Each shoulder of a robot has a worm gearbox that turns a large gear on a hollow 60 mm shaft. This plate holds the gearbox and stops the swing; one design serves both shoulders, 80 a year. The datum is the shaft's axis, with y up.

The gearbox axis is at (0, -72), with a 26 mm boss and M6 threads at x ±25, y -50 and -94. The gearbox sits on the plate's back face. On one shoulder its motor is 58 mm across and lies along x from -52 to -152, with its axis at y -100 and 23 behind that face, so it reaches 6 past the face, beside the plate's edge. Four 16 mm pillars with 12 mm spigots and M6 threads carry the plate at (-70, 25), (40, 58), (48, -70) and (-62, -42). They must keep the gears' centre distance.

A 10 mm pin on the gear runs at radius 43.5. One shoulder needs travel from -35 to 36 degrees, the other from 146 to 192, where the pin presses with 3.1 kN. An encoder head (M3, at (±7, 52)), two M8 × 1 switches at radius 43.5, 67.5 and 112.5 degrees, and an air duct (M4, at (50, -28) and (-50, 28)) also mount here.

Gear centres and a 3.1 kN stop load decide this part. I cut it from 6 mm 6061-T6 plate. At the stop, the 10 mm pin then bears 3,100 / (10 × 6) = 52 MPa, which the alloy takes easily.

The two travels don't overlap, so both arc slots fit on one plate. Each shoulder uses its own slot, and one part serves both. The slots are 10.6 wide, 0.6 more than the pin. Between them and the 63 mm bore for the shaft remain 6.7 of metal.

The gearbox's 26 mm bore and the four pillar seats, 12 across and 2.5 deep, are milled after cutting. They fix the gear centres, so the 6.6 mm screw holes only have to clamp.

Duct and switch holes are tapped in the plate, as 6 mm is thick enough. The outline runs round these points within 137 × 172. Its slanted lower left side passes the 58 mm motor with 1.7 to spare, so that corner must not be filled out.

The model, in FreeCAD:

```python
"""Motor plate."""

import math
import FreeCAD as App
import Part
from FreeCAD import Vector

PLATE = 6  # frame plates
CLEAR = {3: 3.4, 4: 4.5, 5: 5.5, 6: 6.6}
BIG_BORE = 60
MODULE = 2
WHEEL_TEETH = 54
PINION_TEETH = 18
CENTRES = MODULE * (WHEEL_TEETH + PINION_TEETH) / 2
WORM_BOSS = 26
PILLARS = [(-70, 25), (40, 58), (48, -70), (-62, -42)]
SEAT_D, SEAT_DEEP = 12, 2.5  # the pillars' spigots stand in these seats, and so fix the gears' centres
WORM_HOLES = [(x, y - CENTRES) for x in (-25, 25) for y in (-22, 22)]
STOP_R = 43.5
STOP_D = 10
STOP_ANGLE = 12
OVERRUN = 1
BIN_LIFT = 45
WAND_UP = 23
WAND_DOWN = 47
SWITCH_ANGLE, READER_HOLES, DUCT_EARS = 90 + BIN_LIFT / 2, [(-7, 52), (7, 52)], [(50, -28), (-50, 28)]


def polar(radius, angle):
    a = math.radians(angle)
    return Vector(radius * math.cos(a), radius * math.sin(a), 0)


def upright(points, zs, radius):
    """A plan outline (x, y) between two heights, with its corners rounded."""
    low, high = zs
    corners = [Vector(x, y, low) for x, y in points]
    face = Part.Face(Part.makePolygon(corners + corners[:1]))
    solid = face.extrude(Vector(0, 0, high - low))
    return solid.makeFillet(radius, [e for e in solid.Edges if e.BoundBox.ZLength > (high - low) / 2])


def arc_slot(start, end, width):
    """A round-ended slot along the stop circle, through the plate."""
    inner, outer = STOP_R - width / 2, STOP_R + width / 2
    middle = (start + end) / 2
    # the ends bulge along the circle's tangents
    before = polar(STOP_R, start) + polar(width / 2, start - 90)
    after = polar(STOP_R, end) + polar(width / 2, end + 90)
    arcs = [
        Part.Arc(polar(outer, start), polar(outer, middle), polar(outer, end)),
        Part.Arc(polar(outer, end), after, polar(inner, end)),
        Part.Arc(polar(inner, end), polar(inner, middle), polar(inner, start)),
        Part.Arc(polar(inner, start), before, polar(outer, start)),
    ]
    face = Part.Face(Part.Wire([arc.toShape() for arc in arcs]))
    return face.extrude(Vector(0, 0, PLATE))


def holes(points, d, zs):
    """A cylinder at each point, between two heights."""
    low, high = zs
    return [Part.makeCylinder(d / 2, high - low, Vector(x, y, low)) for x, y in points]


SWITCHES = [(p.x, p.y) for p in (polar(STOP_R, SWITCH_ANGLE), polar(STOP_R, SWITCH_ANGLE - BIN_LIFT))]


def make_motor_plate():
    """Serves both shoulders: one arc slot stops the wand, the other the bin. Lowered, each rests on its slot's end."""
    plate = upright([(-80, 36), (-72, -52), (-34, -104), (34, -104), (57, -76), (57, 68), (-22, 68)], (0, PLATE), 10)
    cuts = []
    for start, end in ((-WAND_DOWN, WAND_UP + OVERRUN), (180 - BIN_LIFT - OVERRUN, 180)):
        cuts.append(arc_slot(STOP_ANGLE + start, STOP_ANGLE + end, STOP_D + 0.6))
    cuts += holes([(0, 0)], BIG_BORE + 3, (0, PLATE))
    cuts += holes([(0, -CENTRES)], WORM_BOSS, (0, PLATE))  # H7
    cuts += holes(PILLARS + WORM_HOLES, CLEAR[6], (0, PLATE))
    cuts += holes(PILLARS, SEAT_D, (PLATE - SEAT_DEEP, PLATE))
    cuts += holes(DUCT_EARS, 4, (0, PLATE))  # M4
    cuts += holes(READER_HOLES, CLEAR[3], (0, PLATE))
    cuts += holes(SWITCHES, 8, (0, PLATE))  # M8 x 1
    for tool in cuts:
        plate = plate.cut(tool)
    return plate.removeSplitter()


result = make_motor_plate()
Part.show(result)
```
